- Carries the two charging contacts on the back of a reception robot, where it reverses onto its dock.
- The dock's spring contacts are 70 mm apart and 90 mm above the floor, and carry 29.2 V at 3 A. They need bare metal standing 10 to 12 mm out, square to the skirt, and proud of whatever borders it.
- Skirt: 3 mm plastic, upright here, curved to a radius of about 265 mm. Two 5.5 mm holes at x ±35, 90 mm above the floor, drilled square to the curve.
- Contacts: hexagon heads 22 mm across flats and 4 mm thick, each on an M5 stud 22 mm long. Their nuts are tightened from inside the skirt, with nobody holding the heads.
- Indoor dust, and light bumps at docking.
- 100 a year.

The block has to insulate, follow a curved skirt and stop two hexagon heads from turning. At 100 a year a printed PA12 part does all three without a tool. It is painted black.

Its back follows the skirt with 0.15 mm of room, and its front lies 10 mm out. Each head sits in a hexagon pocket 22.4 mm across flats and 3 mm deep, so it cannot turn while its nut is tightened, and 1 mm of the 4 mm head stands proud for the dock. The contact face is then 11 mm from the skirt.

The pockets are square to the curve, like the skirt's holes, so the studs pass straight through. Under each head 7 mm of nylon remains. With the 3 mm skirt that uses 10 mm of stud and leaves 12 mm for the nut. The same two studs hold the block, so it needs no screws of its own.

The outline is a rounded bar, 116 × 30 mm, with more than 45 mm of nylon between the pockets.

CAD program (build123d, mm):

```python
"""Dock block."""

import functools
import math
from bisect import bisect
from itertools import accumulate
from build123d import *

DRAFT = 2
LAP_GAP = 0.15
KNEE_Z = 550
WAIST_Z = 1090
BASE_R = 284
SHOULDER_Z = 1268
ARM_X = 217
SKIRT = [(5, BASE_R, BASE_R, 2, 0, 0), (100, BASE_R, BASE_R, 2, 0, 0), (128, 274, 281, 2, 0, 0), (155, 263, 272, 2, 0, 0), (185, 247, 255, 2, 0, 0),
         (220, 223, 231, 2.1, 0, 0), (255, 205, 207, 2.2, 0, 0), (295, 198, 179, 2.3, 0, 0), (335, 196, 152, 2.2, 40, 0), (375, 196, 139, 2.1, 86, 0),
         (440, 196, 133, 2.1, 92, 0), (495, 190, 129, 2.1, 90, 0), (534, 186, 127, 2.1, 88, 0), (KNEE_Z, 180, 123, 2.1, 86, 0), (580, 167, 114, 2.1, 80, 0)]
HIP = [(525, 173, 116, 2.1, 83, 0), (KNEE_Z, 176, 118, 2.1, 85, 0), (610, 180, 122, 2.1, 87, 0), (665, 180, 126, 2.1, 87, 0), (730, 180, 128, 2.1, 82, 0), (778, 173, 129, 2.3, 52, 0),
       (825, 165, 131, 2.4, 12, 0), (865, 166, 134, 2.4, 0, 0), (900, 157, 131, 2.4, 0, 0), (936, 133, 123, 2.5, 0, 0), (975, 114, 114, 2.7, 0, 0),
       (1005, 112, 109, 2.9, 0, 0), (1045, 112, 105, 3, 0, 0), (WAIST_Z, 114, 103, 3, 0, 0), (1115, 116, 103, 3, 0, 0)]
CHEST = [(1068, 110, 102, 3.2, 0, 0), (WAIST_Z, 120, 111, 3.2, 0, 0), (1125, 138, 124, 3.2, 0, 0), (1165, 160, 130, 3.1, 0, 0), (1195, 173, 130, 3, 0, 0), (1230, 184, 130, 2.8, 0, 0),
         (SHOULDER_Z, 193, 130, 2.6, 0, 0), (1305, 193, 123, 2.4, 0, 0), (1330, 188, 116, 2.2, 0, 0), (1345, 174, 110, 2, 0, 0), (1351, 142, 106, 2, 0, 0),
         (1354, 116, 104, 2, 0, 0), (1360, 105, 103, 2, 0, 0), (1380, 101, 101, 2, 0, 0)]
UPPER = [(-275, 24, 31, 2.2, 0, ARM_X), (-230, 24, 31, 2.2, 0, ARM_X), (-186, 27, 36, 2.2, 0, ARM_X), (-110, 32, 45, 2.2, 0, 216), (-80, 39, 54, 2.1, 0, 210), (-53, 61, 66, 2, 0, 190),
         (-25, 90, 76, 2, 0, 168), (0, 101, 80, 2, 0, 159), (22, 97, 77, 2, 0, 158), (47, 78, 65, 2, 0, 158), (69, 51, 42, 2, 0, 158), (78, 27, 22, 2, 0, 158), (81, 10, 9, 2, 0, 156)]
FORE = [(-243, 6, 7, 2, 0, 28), (-237, 14, 16, 2, 0, 27), (-221, 24, 27, 2.1, 0, 24), (-189, 38, 41, 2.2, 0, 19), (-144, 49, 51, 2.2, 0, 13),
        (-94, 50, 52, 2.2, 0, 9), (-54, 42, 46, 2.2, 0, 4), (-22, 31, 37, 2.2, 0, 0), (0, 25, 32, 2.2, 0, 0), (15, 23, 30, 2.2, 0, 0)]
VALLEY = 12
DOCK_Z, DOCK_X, DOCK_BLOCK = 90, 35, (116, 30, 10)
DOCK_POCKET = (22.4, 3)
CLEARANCE = {2.5: 2.9, 3: 3.4, 4: 4.5, 5: 5.5, 6: 6.6}
UP = Vector(0, 0, 1)
BACK = Vector(0, 1, 0)
LEFT = Vector(1, 0, 0)
BELOW = (Align.CENTER, Align.CENTER, Align.MAX)


def through(rows, count):
    """Rows at even steps, on curves that pass through the given ones and never overshoot them."""
    steps = [math.hypot(b[0] - a[0], max(abs(b[1] - a[1]), abs(b[2] - a[2]))) for a, b in zip(rows, rows[1:])]
    rates = [[(v - u) / h for u, v in zip(a, b)] for a, b, h in zip(rows, rows[1:], steps)]
    slopes = [rates[0], *([2 * p * q / (p + q) if p * q > 0 else 0 for p, q in zip(a, b)] for a, b in zip(rates, rates[1:])), rates[-1]]
    out = []
    for i in range(count):
        s, k = i * sum(steps) / (count - 1), 0
        while k < len(steps) - 1 and s > steps[k]:
            s, k = s - steps[k], k + 1
        t, h = s / steps[k], steps[k]
        out.append([(1 + 2 * t) * (1 - t) ** 2 * a + t * (1 - t) ** 2 * h * p + t * t * (3 - 2 * t) * b + t * t * (t - 1) * h * q
                    for a, b, p, q in zip(rows[k], rows[k + 1], slopes[k], slopes[k + 1])])
    return out


def ring(row, count):
    """Evenly spaced points round one row, from +x through +y; both halves lean in from the parting by the draft."""
    z, wide, deep, full, legs, centre = row
    valley = VALLEY * min(legs / VALLEY, 1)
    reach, fine = math.hypot(wide, valley) - legs, []
    for k in range(301):
        x = wide * math.cos((k / 300) ** 1.5 * math.pi / 2)
        y = deep * max(1 - abs((math.hypot(x, valley) - legs) / reach) ** full, 0) ** (1 / full)
        fine.append((x * (1 - math.tan(math.radians(DRAFT)) * y / wide), y))
    run, quarter = [0, *accumulate(math.dist(a, b) for a, b in zip(fine, fine[1:]))], [(wide, 0)]
    for k in range(1, count // 4):
        i = bisect(run, s := run[-1] * k / (count // 4)) - 1
        quarter.append(tuple(a + (b - a) * (s - run[i]) / (run[i + 1] - run[i]) for a, b in zip(fine[i], fine[i + 1])))
    half = [*quarter, (0, fine[-1][1]), *((-x, y) for x, y in quarter[:0:-1])]
    return [Vector(centre + way * x, way * y, z) for way in (1, -1) for x, y in half]


SKINS = {"skirt": (SKIRT, 38, 80), "hip": (HIP, 34, 80), "chest": (CHEST, 42, 48), "upper": (UPPER, 36, 32), "fore": (FORE, 30, 32)}
SECTORS = {"left": 0, "rear": 1, "front": 3}


@functools.cache
def net(skin, by=0):
    """The points of a skin, moved outward by so much; the first and the last row stay level."""
    rows, levels, count = SKINS[skin]
    if not by:
        return [ring(row, count) for row in through(rows, levels)]
    points, out = net(skin), []
    for i, row in enumerate(points):
        below, above = points[max(i - 1, 0)], points[min(i + 1, levels - 1)]
        normals = [(row[(j + 1) % count] - row[j - 1]).cross(above[j] - below[j]).normalized() for j in range(count)]
        if i in (0, levels - 1):
            rise = sum(n.Z for n in normals) / count
            rise = rise if abs(rise) > 0.7 else 0
            normals = [Vector(n.X, n.Y) * ((1 - n.Z * rise) / (1 - n.Z ** 2) if not rise else 1) + Vector(0, 0, rise) for n in normals]
        out.append([p + n * by for p, n in zip(row, normals)])
    return out


def sector(row, side):
    """The curve through a little more than half of a row."""
    count = len(row)
    middle = SECTORS[side] * count // 4
    columns = range(middle - count // 4 - 1, middle + count // 4 + 2)
    ways = [(row[(j + 1) % count] - row[(j - 1) % count]) / 2 for j in (columns[0], columns[-1])]
    return Edge.make_spline([row[j % count] for j in columns], ways, parameters=list(range(len(columns))), scale=False)


@functools.cache
def skin_layer(skin, side, outer, inner):
    """One side of a skin as a wall between two offsets."""
    pairs = [(sector(a, side), sector(b, side)) for a, b in zip(net(skin, outer), net(skin, inner))]
    return Solid.make_loft([Wire([a, Edge.make_line(a @ 1, b @ 1), b, Edge.make_line(b @ 0, a @ 0)]) for a, b in pairs])


@functools.cache
def fine_rows(skin):
    return through(SKINS[skin][0], 400)


def on_skin(skin, start, way, by=0):
    """Where a ray from inside leaves a skin: a place with z along the outward normal and x level."""
    rows = fine_rows(skin)
    heights = [row[0] for row in rows]

    def outside(p):
        k = min(max(bisect(heights, p.Z), 1), len(rows) - 1)
        share = (p.Z - heights[k - 1]) / (heights[k] - heights[k - 1])
        z, wide, deep, full, legs, centre = (a + (b - a) * share for a, b in zip(rows[k - 1], rows[k]))
        valley = min(legs, VALLEY)
        x = (p.X - centre) / (1 - math.tan(math.radians(DRAFT)) * abs(p.Y) / wide)
        return abs((math.hypot(x, valley) - legs) / (math.hypot(wide, valley) - legs)) ** full + abs(p.Y / deep) ** full - 1

    near, far = Vector(start), Vector(start) + Vector(way) * 400
    for _ in range(22):
        middle = (near + far) / 2
        near, far = (near, middle) if outside(middle) > 0 else (middle, far)
    normal = Vector(*(outside(near + step) - outside(near - step) for step in (LEFT, BACK, UP))).normalized()
    return facing(near + normal * by, normal)


def facing(origin, way, across=None):
    """A place whose z points that way."""
    way = Vector(way).normalized()
    return Plane(origin, across or (UP.cross(way) if abs(way.Z) < 0.999 else LEFT), way).location


def lifted(places, by):
    return [place * Pos(0, 0, by) for place in places]


def drill(places, d, depth):
    """Holes down each place's z, from a little above it."""
    with Locations(*(place * Pos(0, 0, 2) for place in places)):
        Cylinder(d / 2, depth + 2, align=BELOW, mode=Mode.SUBTRACT)


DOCKS = [on_skin("skirt", (way * DOCK_X, 0, DOCK_Z), BACK) for way in (-1, 1)]

wide, high, thick = DOCK_BLOCK
with BuildPart() as block:
    add(skin_layer("skirt", "rear", thick, LAP_GAP))
    with BuildSketch(Plane.XZ):
        with Locations((0, DOCK_Z)):
            SlotOverall(wide, high)
    extrude(amount=-2 * BASE_R, mode=Mode.INTERSECT)
    with BuildSketch(*lifted(DOCKS, thick - DOCK_POCKET[1])):
        RegularPolygon(DOCK_POCKET[0] / 2, 6, major_radius=False)
    extrude(amount=thick, mode=Mode.SUBTRACT)
    drill([p * Pos(0, 0, thick) for p in DOCKS], CLEARANCE[5], 2 * thick)

result = block.part
```
